- End fitting of a removable foam wing. It passes the wing's loads to a frame on the aircraft's body.
- Datum: main spar axis at the wing's root face. "Out" is toward the tip.
- Spar sleeve: 12 mm carbon tube, starting at the face. It brings 2.4 N m of nose-up twist from a rotor. The body's main joiner, a 10 mm tube, slides 196 mm into it and takes lift and bending.
- Rear joiner: 6 mm tube, 62 aft and 2.5 below, entering 38 mm.
- The frame has two tongues, 9 wide and 5.2 thick, reaching 26.4 out. Each has an M3 thread 21.9 out. Their tops are 2.5 above the axis at 32 ahead, and 3 below it at 79 aft.
- An electrical plug floats 0.4 mm each way at 27 aft, 1 below. It snaps into a 2.5 mm plate; latches 27.6 wide, body 8 high, barbs 1.1.
- Wing section: underside 9 below; top 14 above at the axis and 3 above at 86 aft.
- 300 a year.

The twist sets the layout. It enters from the sleeve, whose axis the main joiner holds. Even if the rear joiner takes none, the rear lug bears straight down on its tongue, 79 mm aft, with 2.4 / 0.079 = 30 N. The two screwed lugs, 111 mm apart, can't be counted on to share the twist evenly: at 2.4 / 0.111 = 22 N each, the front one would be pulled up 19.4 mm from its screw and could bend at up to 22 × 19.4 / 6.67 = 64 MPa, while sintered PA12 breaks near 48 MPa.

A collar 16 mm across and 21.9 mm long closes round the sleeve. Over that bonded area the twist gives about 0.5 MPa in the glue. The collar grows from a 2.5 mm plate, the thickness the plug's latches need. The plug's window is recessed 1.2 mm for the barbs and leaves room to float.

Two lugs, 10 wide and 2 thick, lie on top of the frame's tongues and take the screws in 3.4 mm holes. The plate is cut away under them so that the tongues pass. The rear joiner slides into a 6.3 mm bore in a long boss, with a flared mouth.

Laser-sintered PA12 makes plate, collar, boss and lugs in one piece. The outline follows the wing section inside its skin, and the whole rib is glued into the foam.

The part in FreeCAD (millimetres):

```python
"""Root rib left. Glued into the wing root: its lugs are screwed down on the frame's tongues

x points out to the tip, y aft and z up; the spar's axis meets the root face at (54.1, 50, 78.5).
"""

import FreeCAD as App
import Part
from FreeCAD import Vector

GAP = 0.2  # glue line round what is let into foam
FIT = 0.3  # play in every printed hole and seat
ROOT_X, ROOT_PLAY = 54, 0.1
SPAR_Y = 50
SPAR_Z = 78.5
SLEEVE_D = 12
PIN_Y, PIN_Z, PIN_D, PIN_L = 112, 76, 6, 184  # rear joiner
COLLAR_D, ROOT_COLLAR_X = 16, 76  # the collar closes round the sleeve, which takes the rotor's moment in torsion
WING_SCREW_X, WING_SCREWS = 76, [(18, 81), (129, 75.5)]  # y, and z where the rib's lug lies on the frame's tongue
RIB_T, LUG_W, LUG_T = 2.5, 10, 2
RIB_OUTLINE = [(12, 70.3), (136, 70.3), (136, 77.5), (84, 86.3), (50, 88.5), (12, 84)]
PLUG_Y = 77
PLUG_Z = 77.5
PLUG_H = 8
PLUG_FLOAT = 0.4
LATCH_W = 27.6
LATCH_BARB = 1.1
LATCH_RECESS = 1.2
PLUG_STOP = 1.3
PLUG_ROOM = (LATCH_W + 2 * (LATCH_BARB + PLUG_FLOAT + GAP), PLUG_H + 2 * (PLUG_STOP + PLUG_FLOAT + GAP))


def around(middle, size):
    return middle - size / 2, middle + size / 2


def block(x, y, z):
    return Part.makeBox(x[1] - x[0], y[1] - y[0], z[1] - z[0], Vector(x[0], y[0], z[0]))


def rod(start, end, d, end_d=None):
    """A cylinder or cone between two points."""
    start = Vector(*start)
    way = Vector(*end) - start
    if end_d:
        return Part.makeCone(d / 2, end_d / 2, way.Length, start, way)
    return Part.makeCylinder(d / 2, way.Length, start, way)


def plug_window(part, face):
    """For one half of the wing connector, in a plate that runs from its face along x; the barbs lie in the recess."""
    high = around(PLUG_Z, PLUG_H + 2 * PLUG_FLOAT)
    for wide, depth in ((LATCH_W + 2 * PLUG_FLOAT, RIB_T), (PLUG_ROOM[0], LATCH_RECESS)):
        part = part.cut(block((face, face + depth), around(PLUG_Y, wide), high))
    return part


def sleeve_bore(part, x):
    """A glue seat round the spar sleeve, with a lead-in at each end."""
    part = part.cut(rod((x[0], SPAR_Y, SPAR_Z), (x[1], SPAR_Y, SPAR_Z), SLEEVE_D + FIT))
    for end, way in zip(x, (1, -1)):
        part = part.cut(rod((end, SPAR_Y, SPAR_Z), (end + way * 0.4, SPAR_Y, SPAR_Z), SLEEVE_D + FIT + 0.8, SLEEVE_D + FIT))
    return part


face = ROOT_X + ROOT_PLAY
corners = [Vector(face, y, z) for y, z in RIB_OUTLINE]
rib = Part.Face(Part.makePolygon(corners + corners[:1])).extrude(Vector(RIB_T, 0, 0))
rib = rib.fuse(rod((face, PIN_Y, PIN_Z), (PIN_L / 2 + 2, PIN_Y, PIN_Z), PIN_D + 3))
rib = rib.fuse(rod((face, SPAR_Y, SPAR_Z), (ROOT_COLLAR_X, SPAR_Y, SPAR_Z), COLLAR_D)).removeSplitter()
for y, z in WING_SCREWS:
    rib = rib.fuse(block((face, WING_SCREW_X + LUG_W / 2), around(y, LUG_W), (z, z + LUG_T))).removeSplitter()
    rib = rib.cut(block((face, face + RIB_T), around(y, 9.4), (z - 8, z)))
    rib = rib.cut(rod((WING_SCREW_X, y, z), (WING_SCREW_X, y, z + LUG_T), 3.4))
rib = sleeve_bore(rib, (face, ROOT_COLLAR_X))
rib = rib.cut(rod((face, PIN_Y, PIN_Z), (PIN_L / 2 + 0.3, PIN_Y, PIN_Z), PIN_D + FIT))
rib = rib.cut(rod((face, PIN_Y, PIN_Z), (PIN_L / 2 + 2, PIN_Y, PIN_Z), 4))
rib = rib.cut(rod((face, PIN_Y, PIN_Z), (face + 0.5, PIN_Y, PIN_Z), PIN_D + FIT + 1, PIN_D + FIT))
rib = plug_window(rib, face)

result = rib.removeSplitter()
Part.show(result)
```
